Pan and tilt of a camera head each need a 50:1 worm reduction that holds its aim without current; this is the wheel, 200 a year. The worm is hardened steel, single-start and right-handed, normal module 0.8, pressure angle 20°, with a 14 mm pitch diameter. Its axis crosses 27.03 mm from the wheel's shaft and 22 mm above the plate that carries the drive. The shaft is 20 mm across with a bearing seat 0.01 mm larger. The wheel sits on it by a spring tolerance ring, 20 x 22 x 10 mm, which slips at 6 N m when the head is knocked. An encoder ring on the same shaft ends 11 mm above the plate, and the shaft can end as low as 27.5 mm. On the tilt shaft a 23 mm collar begins at 25.5 mm, and the wheel must stay below it. The drive is rated at 3 N m and turns at up to 10 rpm in grease. Play at the teeth blurs the aim, so keep it to a few hundredths of a millimetre.

A wheel that slides against hardened steel wants bronze. It is turned from phosphor bronze bar and hobbed: roughed across the face at the worm's lead angle of 3.3°, then finished with a hob of the worm's size, sunk in radially.

That last cut makes the teeth wrap the worm over 4.4 mm of the 7 mm face, so they bear along a line and not at a point. The wheel has 50 teeth on a pitch diameter of 40.07 mm, and 3 N m puts 150 N on them. The tooth is thinned by 0.02 mm for backlash.

The teeth are centred 22 mm above the plate. A 30 mm hub reaches down to the encoder ring at 11 mm and makes room for the tolerance ring, which sits in a 22 mm bore, 10 mm deep. The rest of the bore is 20.1 mm, so it passes over the shaft's bearing seat.

The model, in build123d:

```python
"""Worm wheel. A hob of the worm's size sinks the throat, so that the flanks bear along a line: 370 MPa at 3 N m on one tooth. It runs in grease"""

import math
from build123d import *

EDGE = 0.5  # lead-in chamfers
BOSS_H = 5
MODULE, TEETH, WORM_D, BACKLASH, PRESSURE_ANGLE = 0.8, 50, 14, 0.02, 20  # both worm sets; worm and wheel each have this backlash, 0.11 degrees in all
WORM_H, WHEEL_FACE, WHEEL_HUB_D = 22, 7, 30  # the worm's axis over the plate; the wheel's face width and hub diameter
THROAT_W = 4.4  # over this width the wheel's teeth wrap the worm
TOLERANCE_RING, WHEEL_BORE = (22, 10), 20.1  # outside, width; the bore passes over a bearing's seat
ENCODER_RING = (38, 6)
LEAD_ANGLE = math.degrees(math.asin(MODULE / WORM_D))
WHEEL_PITCH_D = MODULE * TEETH / math.cos(math.radians(LEAD_ANGLE))
WORM_LEAD = math.pi * WHEEL_PITCH_D / TEETH
WHEEL_FROM, WHEEL_TEETH_FROM, WHEEL_TO = BOSS_H + ENCODER_RING[1], WORM_H - WHEEL_FACE / 2, WORM_H + WHEEL_FACE / 2


def lands(start, *steps, bore=False, edge=EDGE):
    """A turned contour as (diameter, z), from steps of (diameter, end); free corners are chamfered."""
    points, way = [], -1 if bore else 1
    for k, (d, end) in enumerate(steps):
        first, last = (not 0 <= j < len(steps) or way * (d - steps[j][0]) > 2.5 * edge for j in (k - 1, k + 1))
        points += [(d - 2 * way * edge, start), (d, start + edge)] if first and d and edge else [(d, start)]
        points += [(d, end - edge), (d - 2 * way * edge, end)] if last and d and edge else [(d, end)]
        start = end
    return points


def turned(outside, inside=None):
    """Half section between two contours, to be revolved about z."""
    inside = inside or [(0, outside[0][1]), (0, outside[-1][1])]
    with BuildSketch(Plane.XZ) as section:
        Polygon(*[(d / 2, z) for d, z in outside + inside[::-1]], align=None)
    return section.sketch


WHEEL_TIP_D = WHEEL_PITCH_D + 2 * MODULE
WHEEL_OUTSIDE = [(WHEEL_HUB_D - 2 * EDGE, WHEEL_FROM), (WHEEL_HUB_D, WHEEL_FROM + EDGE), (WHEEL_HUB_D, WHEEL_TEETH_FROM), (WHEEL_TIP_D, WHEEL_TEETH_FROM), (WHEEL_TIP_D, WHEEL_TO)]
WHEEL_INSIDE = lands(WHEEL_FROM, (TOLERANCE_RING[0], WHEEL_FROM + TOLERANCE_RING[1]), (WHEEL_BORE, WHEEL_TO), bore=True)


def throat_rise(z):
    return math.hypot(WORM_D / 2, min(abs(z - WORM_H), THROAT_W / 2)) - WORM_D / 2


def gear_section(z):
    """Involute teeth; at the middle of the face one stands on +x. Toward the faces they grow as the worm curves away."""
    pressure = math.radians(PRESSURE_ANGLE)
    base = WHEEL_PITCH_D / 2 * math.cos(pressure)
    twist = (z - WORM_H) * math.tan(math.radians(LEAD_ANGLE)) / (WHEEL_PITCH_D / 2)
    involute = lambda angle: math.tan(angle) - angle
    half = lambda r: (WORM_LEAD / 2 - BACKLASH + 2 * throat_rise(z) * math.tan(pressure)) / WHEEL_PITCH_D + involute(pressure) - involute(math.acos(base / r))
    radii = (WHEEL_PITCH_D / 2 - 1.25 * MODULE, WHEEL_PITCH_D / 2, WHEEL_TIP_D / 2)
    flanks = [[(r * math.cos(a := twist + math.tau * k / TEETH + side * half(r)), r * math.sin(a)) for r in radii[::-side]] for k in range(TEETH) for side in (-1, 1)]
    with BuildSketch(Plane.XY.offset(z)) as section:
        with BuildLine():
            for flank, following in zip(flanks, flanks[1:] + flanks[:1]):
                ThreePointArc(*flank)
                Line(flank[-1], following[0])
        make_face()
    return section.sketch


throat = [gear_section(WORM_H + way * THROAT_W / 2) for way in (-1, 0, 1)]
with BuildPart() as wheel:
    loft([gear_section(WHEEL_TEETH_FROM), throat[0]], ruled=True)
    loft(throat)
    loft([throat[-1], gear_section(WHEEL_TO)], ruled=True)
    revolve(turned(WHEEL_OUTSIDE[:3]), Axis.Z)
    revolve(turned(WHEEL_INSIDE), Axis.Z, mode=Mode.SUBTRACT)

result = wheel.part
```
